- Keeps dust and splashes out of a robot joint, between an aluminium housing and its plastic lid.
- Needed: 6,000 a year.
- The housing's rim is a 75 mm cylinder cut at 22° from square. Seen in that plane it is an oval, 80.9 × 75 mm outside and about 74 × 68 mm inside.
- The lid's flat seat lies parallel to the rim, 2.7 mm above it, and may end up 0.3 mm nearer or farther. It is 2.3 to 2.5 mm wide, from the inside of the lid's wall to the skirt. As that wall stands upright, the seat lies about 0.75 mm farther up the slope than the rim.
- The lid's skirt surrounds the gasket, 81.5 × 75.6 mm inside, and ends 0.8 mm above the rim.
- Three small screws on posts inside the joint hold the lid. The plastic must not bow between them.
- The lid comes off for service.
- No motion; indoor workshop air, IP54.

The gap may be anything from 2.4 to 3.0 mm, and only three screws close it. Solid rubber would either miss the wide places or bow the lid, so the seal is soft foam, 4 mm thick. It is squeezed by 25% at the widest gap and 40% at the narrowest.

A slanted cut through a round housing is an ellipse, but a flat one. The gasket can therefore be cut from sheet on a steel-rule die, with no mould. Its outside is 80.1 × 74.2 mm, which is the rim's outline less 0.4 mm all round. It is 3 mm wide along both axes, close to the width of the rim. The shape fits in two positions, half a turn apart, and both are right.

Laid centred on the rim, the gasket misses much of the lid's seat. At the top of the slope only 1.0 mm of its width is pressed, too little for a foam ring laid by hand, and at the bottom its upper edge already touches the skirt. So the foam is ordered with adhesive on one face, and the gasket is stuck to the lid's seat, 0.4 mm uphill of the rim's centre. The lid then presses on at least 1.4 mm all round, and the foam has 0.3 mm to spread at both ends. If it is stuck on a little too high, even against the skirt, the lid still presses on 1.4 mm. For service it comes off with the lid.

CAD program (FreeCAD, mm):

```python
"""Small gasket."""

import math
import FreeCAD as App
import Part
from FreeCAD import Vector

SLANT = 22  # of the lid's rim
GASKET = 4  # foam; adhesive on its upper face holds it to the lid's seat, 0.4 uphill of the rim's centre
GASKET_INSET, GASKET_WIDE = 0.4, 3
d = 75
r = d / 2


def gasket_axes(r, inset):
    return r / math.cos(math.radians(SLANT)) - inset, r - inset


def elliptic_cylinder(axes, height):
    ellipse = Part.Ellipse(Vector(0, 0, 0), *axes)
    return Part.Face(Part.Wire(ellipse.toShape())).extrude(Vector(0, 0, height))


outer = elliptic_cylinder(gasket_axes(r, GASKET_INSET), GASKET)
inner = elliptic_cylinder(gasket_axes(r, GASKET_INSET + GASKET_WIDE), GASKET)
seal = outer.cut(inner)

result = seal
Part.show(result)
```
